This is the swinging jaw of long-nose locking pliers. Datum: main pivot A, x along the bite line with the tips at −82.5 mm, y toward the fixed jaw.

- It turns at A between handle cheeks 7.3 mm apart, on a 5.85 mm rivet. An equal rivet at B (−5.7, −28.5) joins it to a second handle, also 7.3 mm wide inside.
- A spring of 0.8 mm wire hooks on at (1.1, −15.9) and pulls 23 N.
- It swings open 50° in use and should stop itself by 60°. Shut, x lies at 7° to the handle, whose inner back passes 10.4 mm above A and 8.4 mm above a point 11 mm behind it.
- The fixed jaw has a flat anvil from x = −27 to −20, for cutting 2 mm soft wire.
- Tips at most 6 mm thick; the nose enters a 12 mm gap 45 mm deep. It grips class 10.9 bolts.
- Worst loads: 4,000 N at x = −79.5, 11.9 kN at B, 13.3 kN at A.
- 50,000 a year, damp use.

Teeth, blade and two loaded pivots all want hard, strong steel, so the jaw is drop forged in 42CrMo4 and hardened to 53 HRC.

The plate is 7 mm thick, which leaves 0.15 mm a side in both handles. Bearing pressure at A is 13,300 / (5.85 × 7) = 325 MPa. The nose tapers from 5 mm at the tip to 11 mm at the root, ground on its flanks.

The blade has two 30° bevels and a 0.3 mm land, so the edge isn't fragile. The tips are set back 0.1 mm, so that the blade reaches the anvil before the tips meet.

Between the pivots the forging's rear edge thins to a 2.4 mm web with a 3.4 mm eye, which a wire hook can get round. A spur of the same thickness behind A meets the handle's back at 55° and ends the opening.

Draft is 7° from the middle plane. Teeth run straight across for broaching, with R0.5 roots. The finish is nickel.

CAD program (FreeCAD, mm):

```python
"""Moving jaw."""

import FreeCAD as App
import Part
from FreeCAD import Vector
from math import radians, sin, tan

PIVOT_B = (-5.7, -28.5)                         # on the moving jaw
PIVOT_HOLE = 6
PLATE, NOSE_TIP, NOSE_ROOT = 7, 5, 11           # thicknesses: moving plate, nose
TIP_X, ROOT_X = -82.5, -30.5
DRAFT, PLATE_EDGE_R, NOSE_EDGE_R = 7, 1, 0.8
TOOTH_STOCK, FLANK_STOCK = 1.5, 0.4
NOSE = [(TIP_X, -TOOTH_STOCK, 1.6), (TIP_X, 2.9, 1.6), (-37.5, 15, 10), (ROOT_X + 1, 7, 8), (ROOT_X + 1, -TOOTH_STOCK, 1.6)]
FINE_TEETH, FINE_PITCH, FINE_DEPTH, FINE_RISE = 19, 1.7, 0.7, 0.6
COARSE_PITCH, COARSE_DEPTH = 2.7, 1.35
ROOT_R, GULLET_R = 0.5, 1.5                     # of all teeth; of the notch between the last tooth and the cutter
HOLLOW = [1.3, 1.9, 2.4, 2.7, 2.8, 2.7, 2.5]    # crests of the coarse teeth, from the bite line
SET_BACK = 0.1                                  # of the tips: the cutter shuts first, and they meet within the pivot's play
CUTTER = [(ROOT_X + 1, 3.2, GULLET_R), (-27.3, 1.2, 0), (-27, 0, 0), (-20, 0, 0), (-11.5, 0.5, 0), (-8.5, -3, 0)]
BEVEL_ANGLE, BEVEL_DEPTH, BEVEL_X = 30, 5, -28
BLADE_LAND, BLADE_END = 0.3, -16
MOVING_PLATE = [(-48, 1, 2), (-48, -11.8, 2), (-39.5, -14.3, 40), (-24.5, -17.4, 24), (-7.8, -37, 6), (2.5, -31, 6), (0.4, -22, 8),
                (-4.6, -12.8, 3), (7.5, -8.5, 5), (7.5, 7.5, 7), (-5.5, 7.5, 6.5), (-9, 1, 3)]      # the lobe round A
MOVING_PANEL = ((-20.6, -14.4), 17.5, 5.4, -36)     # sunk oval: centre, length, width, angle
PANEL_DEPTH = 0.4
EYE, EYE_HOLE, WEB = (1.1, -15.9), 3.4, 2.4
EYE_WEB = [(-6, -10, 1), (-3, -27.4, 1), (5.6, -17, 3), (4, -8, 1)]
SPUR = [(3, -7.5, 1), (12, -7.5, 1.5), (12, -3.7, 1.5), (3, 1, 1)]      # meets the fixed handle's back at 55 degrees, 76 at the tips
FLANK = App.Placement(Vector(TIP_X, 0, NOSE_TIP / 2),
                      App.Rotation(Vector(1, 0, 0), Vector(ROOT_X - TIP_X, 0, (NOSE_ROOT - NOSE_TIP) / 2)))


def outline(rows, inset=0):
    """Closed wire through counterclockwise rows of x, y, corner radius, moved inwards by inset."""
    corners = []
    for k, (x, y, radius) in enumerate(rows):
        corner = Vector(x, y, 0)
        back = (Vector(*rows[k - 1][:2], 0) - corner).normalize()
        ahead = (Vector(*rows[(k + 1) % len(rows)][:2], 0) - corner).normalize()
        bisector = (back + ahead).normalize()
        half_angle = back.getAngle(ahead) / 2
        shift = inset if back.cross(ahead).z < 0 else -inset    # hollow corners open up
        corner = corner + bisector * (shift / sin(half_angle))
        radius -= shift
        reach = radius / tan(half_angle)
        middle = corner + bisector * (radius / sin(half_angle) - radius)
        corners.append((corner + back * reach, middle, corner + ahead * reach))
    edges = []
    for k, (start, middle, end) in enumerate(corners):
        edges.append(Part.LineSegment(corners[k - 1][2], start).toShape())
        if rows[k][2]:
            edges.append(Part.Arc(start, middle, end).toShape())
    return Part.Wire(edges)


def slot(length, width):
    x, r = (length - width) / 2, width / 2
    return Part.Wire([
        Part.LineSegment(Vector(-x, -r, 0), Vector(x, -r, 0)).toShape(),
        Part.Arc(Vector(x, -r, 0), Vector(x + r, 0, 0), Vector(x, r, 0)).toShape(),
        Part.LineSegment(Vector(x, r, 0), Vector(-x, r, 0)).toShape(),
        Part.Arc(Vector(-x, r, 0), Vector(-x - r, 0, 0), Vector(-x, -r, 0)).toShape(),
    ])


def drafted(rows, height):
    top = outline(rows, height * tan(radians(DRAFT))).translated(Vector(0, 0, height))
    return Part.makeLoft([outline(rows), top], True, True)


def above_flank(stock=0):
    block = Part.makeBox(300, 300, 20, Vector(-150, -150, stock))
    block.Placement = FLANK
    return block


def round_top(shape, radius):
    top = max(shape.Faces, key=lambda face: face.CenterOfMass.z)
    return shape.makeFillet(radius, top.Edges)


def slab(rows, thickness):
    return round_top(drafted(rows, thickness / 2), PLATE_EDGE_R)


def forging():
    """The upper half of a jaw as forged, with draft from its middle plane."""
    centre, length, width, angle = MOVING_PANEL
    nose = drafted([(x, -y, r) for x, y, r in NOSE], NOSE_ROOT / 2 + 1)
    nose = round_top(nose.cut(above_flank(FLANK_STOCK)), NOSE_EDGE_R)
    floor = slot(length - 2 * PANEL_DEPTH, width - 2 * PANEL_DEPTH).translated(Vector(0, 0, -PANEL_DEPTH))
    panel = Part.makeLoft([slot(length, width), floor], True, True)
    panel.Placement = App.Placement(Vector(*centre, PLATE / 2), App.Rotation(Vector(0, 0, 1), angle))
    return (
        drafted(EYE_WEB, WEB / 2)
        .fuse(drafted(SPUR, WEB / 2))
        .fuse(slab(MOVING_PLATE, PLATE))
        .cut(panel)
        .fuse(nose)
    )


def tooth_gap():
    """The room in front of a jaw's face: fine teeth, the coarse ones of the hollow, the cutter's edge."""
    crests = [(TIP_X + 0.3 + k * FINE_PITCH, SET_BACK + FINE_RISE * (k / FINE_TEETH) ** 2) for k in range(FINE_TEETH + 1)]
    crests += [(crests[-1][0] + k * COARSE_PITCH, y) for k, y in enumerate(HOLLOW, 1)]
    rows = [(TIP_X - 1, CUTTER[-1][1], 0), (TIP_X - 1, SET_BACK, 0)]
    for k, ((x0, y0), (x1, y1)) in enumerate(zip(crests, crests[1:])):
        depth = FINE_DEPTH if k < FINE_TEETH else COARSE_DEPTH
        rows += [(x0, y0, 0), ((x0 + x1) / 2, (y0 + y1) / 2 + depth, ROOT_R)]
    return outline([(x, -y, radius) for x, y, radius in [*rows, (*crests[-1], 0), *CUTTER]])


MOVING_JAW_HOLES = [((0, 0), PIVOT_HOLE), (PIVOT_B, PIVOT_HOLE), (EYE, EYE_HOLE)]

slope, rise = tan(radians(BEVEL_ANGLE)), BEVEL_DEPTH + 0.5
groove = Part.makeLoft([
    slot(BLADE_END - BEVEL_X + 2 * rise * slope, 2 * rise * slope),
    slot(BLADE_END - BEVEL_X + 2 * 0.05 * slope, 2 * 0.05 * slope).translated(Vector(0, 0, 0.05 - rise)),
], True, True)
groove.Placement = App.Placement(
    Vector((BEVEL_X + BLADE_END) / 2, rise - BEVEL_DEPTH, BLADE_LAND / 2 + BEVEL_DEPTH * slope),
    App.Rotation(Vector(1, 0, 0), -90))

half = forging().cut(above_flank()).cut(groove)
piece = half.fuse(half.mirror(Vector(0, 0, 0), Vector(0, 0, 1)))
gap = Part.Face(tooth_gap()).translated(Vector(0, 0, -NOSE_ROOT))
piece = piece.cut(gap.extrude(Vector(0, 0, 2 * NOSE_ROOT)))
for centre, size in MOVING_JAW_HOLES:
    piece = piece.cut(Part.makeCylinder(size / 2, 2 * NOSE_ROOT, Vector(*centre, -NOSE_ROOT)))

result = piece.removeSplitter()
Part.show(result)
```
